Design the second reduction gear of a steering servo, which turns at 1,100 rpm on a fixed 1.2 mm pin. Heights run from the lower face of its wheel. An 11-tooth pinion of module 0.25, 6.75 mm away and spanning -0.4 to 1.35 mm, drives it at 43:11. It drives a 36-tooth wheel of module 0.3 at the same distance, which lies from 5.0 to 7.0 mm, at 4:1. The pin stands on a post 5.4 mm across that rises through the wheel to 2.6 mm, and a fixed boss closes the space at 7.1 mm. Beside it, from 1.4 to 5.0 mm, turns a pinion 5.9 mm across on the driven wheel's axis. A kerb blow puts about 14 N on the input teeth and 62 N on the output teeth. Bores under 2 mm can't be reamed or ground here. It is greased; 100,000 a year.

A post stands where the gear's middle would be, so the gear is a drum over the post with its bearing above. Wheel, drum and 9-tooth pinion are one piece of 42CrMo4, metal injection moulded and hardened. Module 0.25 needs no hob this way, and no press fit has to carry the blow.

The drum is 7.0 mm outside and 5.8 mm inside. It clears the post by 0.2 mm a side and the neighbouring pinion by 0.3 mm. Its hollow is 2.65 mm deep, and the gear ends at 6.95 mm, which gives 0.2 mm of end play in all.

The 1.25 mm bore stays as moulded and runs 4.3 mm along the pin, right through the pinion, where the larger force acts. About 0.45 mm of steel remains between bore and tooth root. To help that, the pinion's teeth are shifted out by 0.35 module. The wheel's are shifted in to match the pinion that drives it.

The part in FreeCAD (millimetres):

```python
"""Second gear."""

import FreeCAD as App
import Part
from FreeCAD import Vector
from math import acos, cos, degrees, pi, radians, sin, tan

BORE_CHAMFER = 0.1
MESH_2 = (0.25, 11, 43)
MESH_3 = (0.3, 9, 36)
SHIFT, PRESSURE = 0.35, 20  # pinions are shifted out and wheels in
BACKLASH = 0.04  # x module, off a pinion's teeth, whose tips have little to spare
WHEEL_THINNING = 0.04  # mm off a wheel's teeth: room for the scatter of the moulded centres
WHEEL_ADDENDUM = 0.9  # x module: the wheels' tips stay out of the small pinions' roots
BRIDGE_PIN_D = 1.2
PIN_PLAY = 0.05
WHEEL2_H = 1.0
GEAR2_H = 6.95
DRUM_D, DRUM_BORE, DRUM_H, DRUM_DEPTH, GEAR2_HUB_D, GEAR2_HUB_H = 7.0, 5.8, 3.3, 2.65, 3.7, 4.5


def peg(d, z0, z1, draft):
    """A round boss or hole, d across at z0, that narrows toward z1 by its draft."""
    high = abs(z1 - z0)
    return Part.makeCone(d / 2, d / 2 - high * tan(radians(draft)), high, Vector(0, 0, z0), Vector(0, 0, z1 - z0))


def mouth(d, z, down=False, size=BORE_CHAMFER):
    """The lead-in of a hole of d that starts at z and goes up or down."""
    return peg(d + 2 * size, z, z + (-1.5 if down else 1.5) * size, 45)


def polar(r, angle, z):
    return Vector(r * cos(radians(angle)), r * sin(radians(angle)), z)


def involute(module, count, shift, z, addendum=1.0, backlash=BACKLASH):
    """The outline of a spur gear at height z, with round roots and one tooth on +X."""
    pitch = module * count / 2
    base, tip, root = pitch * cos(radians(PRESSURE)), pitch + module * (addendum + shift), pitch - module * (1.25 - shift)
    foot = root + 0.22 * module

    def half(r):
        lean, pressure = acos(min(base / r, 1)), radians(PRESSURE)
        return degrees((pi / 2 + 2 * shift * tan(pressure) - backlash) / count + tan(pressure) - pressure - tan(lean) + lean)

    flank, step = [foot, (foot + tip) / 2, tip], 360 / count
    arcs = []
    for turn in (k * step for k in range(count)):
        arcs += [
            Part.Arc(*(polar(r, turn - half(r), z) for r in flank)),
            Part.Arc(*(polar(tip, turn + side * half(tip), z) for side in (-1, 0, 1))),
            Part.Arc(*(polar(r, turn + half(r), z) for r in flank[::-1])),
            Part.Arc(polar(foot, turn + half(foot), z), polar(root, turn + step / 2, z), polar(foot, turn + step - half(foot), z)),
        ]
    return Part.Face(Part.Wire([arc.toShape() for arc in arcs]))


def pinion(mesh, z):
    return involute(mesh[0], mesh[1], SHIFT, z)


def wheel(mesh, z):
    return involute(mesh[0], mesh[2], -SHIFT, z, WHEEL_ADDENDUM, WHEEL_THINNING / mesh[0])


def pin_bore(d, z0, z1):
    """The bore of a gear that runs on a pin of d, with a lead-in at both ends."""
    bore = Part.makeCylinder((d + PIN_PLAY) / 2, z1 - z0, Vector(0, 0, z0))
    return bore.multiFuse([mouth(d + PIN_PLAY, z0), mouth(d + PIN_PLAY, z1, True)])


gear = wheel(MESH_2, 0).extrude(Vector(0, 0, WHEEL2_H))
gear = gear.multiFuse([
    peg(DRUM_D, WHEEL2_H, DRUM_H, draft=1),
    peg(GEAR2_HUB_D, DRUM_H, GEAR2_HUB_H, draft=1),
    pinion(MESH_3, GEAR2_HUB_H).extrude(Vector(0, 0, GEAR2_H - GEAR2_HUB_H)),
]).removeSplitter()
gear = gear.cut(peg(DRUM_BORE, 0, DRUM_DEPTH, draft=1))
gear = gear.cut(pin_bore(BRIDGE_PIN_D, DRUM_DEPTH, GEAR2_H))

result = gear.removeSplitter()
Part.show(result)
```
